Where a drone's tail hinges on its hull, something must hold the fabric skin in shape and displace water. This part does so on the starboard side and moves with the tail.

Axes in mm: x forward, y to port, z up. The hinge is upright at x = -20, y = 0.

- It is held on the front face of a rib at x = -56.
- The hull's flat end is at x = 6, and the heads of the M5 screws round its rim stand out to x = 1. The tail swings by up to 26° either way and must not touch either.
- Hinge, hoses and plugs need the room within |y| = 78, from z = -80 to 93. Its corners may be rounded by 24 mm.
- The skin's outer line: half width 128, bottom -154, top 136 at x = -50; about 132, -156 and 143 at x = 0. The skin is 1.5 mm thick and needs space to fold.
- A matching part covers port.
- It comes off sideways by hand to reach the hinge.
- Sea water at 1.0 MPa; 10 a year.

The job is buoyancy and shape, with hardly any load but the sea's pressure. Soft foam would shrink at 1.0 MPa and lose its lift. I use rigid closed-cell polyurethane of a subsea grade, rated for 4 MPa and moulded to shape with a closed skin.

The front face decides the form. It slopes back by 26° from the middle, and its plane passes 19 mm from the hinge's axis. At full swing it lies parallel to the hull's end, at x = -1, which leaves 7 mm to the flat and 2 mm to the screw heads.

The outside follows the body 4.5 mm under the skin's outer line, so 3 mm stay free for the fabric's folds. At the flank it stops at y = -108, because the slope has used up nearly all the length there.

Inside, the hollow is 80 mm to the side, from z = -82 to 94, with 24 mm corners. The piece ends 1 mm short of the middle plane. It is therefore a C, open to port, and pulls straight off to starboard. Two dabs of neutral-cure silicone, 10 mm across, hold its back face on the rib. They carry its lift of under 4 N, tear at a firm pull and are renewed when it goes back.

CAD program (CadQuery, mm):

```python
"""Front starboard collar. One half; it comes off sideways and lays the hinge bare."""

import math
import cadquery as cq

SKIN = 1.5
BODY = [  # half widths are those that displace the vehicle's mass
    (-614, 31, -31, 31, 0, 2.0, 2.0, 0),
    (-605, 36, -39, 39, 0, 2.2, 2.2, 0),
    (-585, 40, -45, 45, 0, 2.4, 2.4, 0),
    (-545, 41, -47, 47, 0, 2.4, 2.4, 0),
    (-520, 43, -51, 50, 0, 2.3, 2.3, 0),
    (-475, 50, -62, 56, 0, 2.3, 2.2, 0),
    (-435, 62, -84, 63, -4, 2.3, 2.2, 0),
    (-375, 71, -88, 72, -4, 2.3, 2.2, 0),
    (-335, 79, -97, 79, -5, 2.3, 2.2, 0),
    (-190, 106, -126, 109, -5, 2.3, 2.2, 0),
    (-105, 120, -146, 127, -5, 2.4, 2.3, 0),
    (-50, 128, -154, 136, -4, 2.5, 2.4, 0),
    (40, 134, -156, 146, 0, 2.8, 2.5, 0),
    (180, 134, -156, 149, 0, 3.0, 2.5, 0),
    (235, 134, -154, 151, 0, 3.0, 2.5, 0),
    (284, 134, -152, 158, 0, 2.9, 2.5, 0),
    (360, 131, -143, 148, 0, 3.0, 2.5, 0),
    (440, 123, -128, 137, 0, 2.9, 2.5, 0),
    (520, 112, -118, 125, 0, 2.6, 2.5, 0),
    (565, 107, -117, 115, 2, 2.3, 2.5, 5),
    (610, 102, -116, 104, 4, 2.1, 2.5, 18),
    (640, 97, -108, 95, 6, 2.0, 2.3, 23),
    (662, 90, -77, 87, 8, 2.0, 2.0, 22),
    (685, 81, -53, 78, 11, 2.0, 1.9, 18),
    (725, 58, -26, 61, 16, 2.0, 1.9, 10),
    (760, 31, -3, 44, 21, 2.0, 2.0, 2),
    (774, 16, 9, 35, 22, 2.0, 2.0, 0),
    (780, 4, 18, 26, 22, 2.0, 2.0, 0),
]
HINGES, SWING, OVERRUN = (-20, -220, -420), 25, 1  # the cylinders' ends stop each hinge within the overrun
RIB_BEHIND = 36
COLLARS = ((19, 80, -82, 94), (28, 60, -68, 77))  # foam round the first two hinges: its reach ahead of the hinge; its hollow's half width, bottom and top
COLLAR_HALF = 108


def between(rows, x):
    """The row at x, on curves that pass through the given rows and never overshoot them."""
    k = min(max(sum(r[0] <= x for r in rows) - 1, 0), len(rows) - 2)

    def rate(i):
        return [(b - a) / (rows[i + 1][0] - rows[i][0]) for a, b in zip(rows[i], rows[i + 1])]

    def slope(i):
        return [2 * p * q / (p + q) if p * q > 0 else 0 for p, q in zip(rate(max(i - 1, 0)), rate(min(i, len(rows) - 2)))]

    h = rows[k + 1][0] - rows[k][0]
    t = (x - rows[k][0]) / h
    return [(1 + 2 * t) * (1 - t) ** 2 * a + t * (1 - t) ** 2 * h * p + t * t * (3 - 2 * t) * b + t * t * (t - 1) * h * q
            for a, b, p, q in zip(rows[k], rows[k + 1], slope(k), slope(k + 1))][1:]


def on_skin(x, turn):
    """A point of the port side; turn runs from -pi/2 at the keel to pi/2 on the back."""
    half, keel, back, mid, above, below, chine = between(BODY, x)
    c, s = math.cos(turn), math.sin(turn)
    n, high = (above, back - mid) if s > 0 else (below, mid - keel)
    r = (abs(c) ** n + abs(s) ** n) ** (-1 / n)
    return cq.Vector(x, (half - chine) * r * c + chine * c / (1 + (s / 0.3) ** 2), mid + high * r * s)


def under_skin(x, turn, depth):
    along = (on_skin(x, turn + 0.02) - on_skin(x, turn - 0.02)).normalized()
    out = cq.Vector(0, along.z, -along.y)
    slope = (on_skin(x + 0.5, turn) - on_skin(x - 0.5, turn)).dot(out)
    return on_skin(x, turn) - out * (depth * math.hypot(1, slope))


def flank(x, depth, side):
    """Half a section, from the keel to the back, so deep under the skin's outside."""
    turns = [math.pi / 4 * (u + u ** 3) for u in (k / 10 for k in range(-10, 11))]
    points = [cq.Vector(x, side * p.y, p.z) for p in (under_skin(x, t, depth) for t in turns)]
    ways = [cq.Vector(0, 1.1 * side * (points[1] - points[0]).Length, 0), cq.Vector(0, -1.1 * side * (points[-1] - points[-2]).Length, 0)]
    return cq.Edge.makeSpline(points, tangents=ways, parameters=list(range(len(points))), scale=False)


def stations(aft, fore, step=12):
    count = max(round((fore - aft) / step), 2)
    return [aft + (fore - aft) * k / count for k in range(count + 1)]


def crowded(xs):
    """More stations toward both ends, where a loft would otherwise swell."""
    more = [(0, 1, 0.2), (0, 1, 0.55), (1, 2, 0.5), (-2, -3, 0.5), (-1, -2, 0.55), (-1, -2, 0.2)] * (len(xs) > 4)
    return sorted(xs + [xs[i] + (xs[j] - xs[i]) * part for i, j, part in more if abs(xs[j] - xs[i]) > 6])


def envelope(xs, depth=0):
    """The body between the first and the last station, so deep under the skin's outside."""
    sections = [cq.Wire.assembleEdges([flank(x, depth, 1), flank(x, depth, -1)]) for x in crowded(xs)]
    return cq.Workplane(obj=cq.Solid.makeLoft(sections))


def collar_wedge(k):
    """The room that a hinge's collar may fill: its front slopes back by the hinge's swing."""
    turn = math.radians(SWING + OVERRUN)
    tip, slope = HINGES[k] + COLLARS[k][0] / math.cos(turn), math.tan(turn)
    half = [(HINGES[k] - 80, COLLAR_HALF), (tip - COLLAR_HALF * slope, COLLAR_HALF), (tip - 8 * slope, 8)]
    return cq.Workplane("XY").workplane(offset=-180).polyline(half + [(x, -y) for x, y in half[::-1]]).close().extrude(350)


def collar_outside(k):
    return envelope(stations(HINGES[k] - RIB_BEHIND, HINGES[k] + COLLARS[k][0] + 3, 16), SKIN + 3)


def collar_hollow(k, side):
    """The room round the hinge, and all that lies on the other side."""
    _, half, bottom, top = COLLARS[k]
    outline = [(half, bottom), (half, top), (1, top), (1, 150), (-132, 150), (-132, -164), (1, -164), (1, bottom)]
    return (
        cq.Workplane("YZ")
        .workplane(offset=HINGES[k] - RIB_BEHIND)
        .polyline([(side * y, z) for y, z in outline])
        .close()
        .extrude(80)
        .edges("|X")
        .edges(">Y" if side > 0 else "<Y")
        .fillet(24)
    )


k = 0
side = -1

collar = collar_outside(k).intersect(collar_wedge(k)).cut(collar_hollow(k, side))

result = collar
```
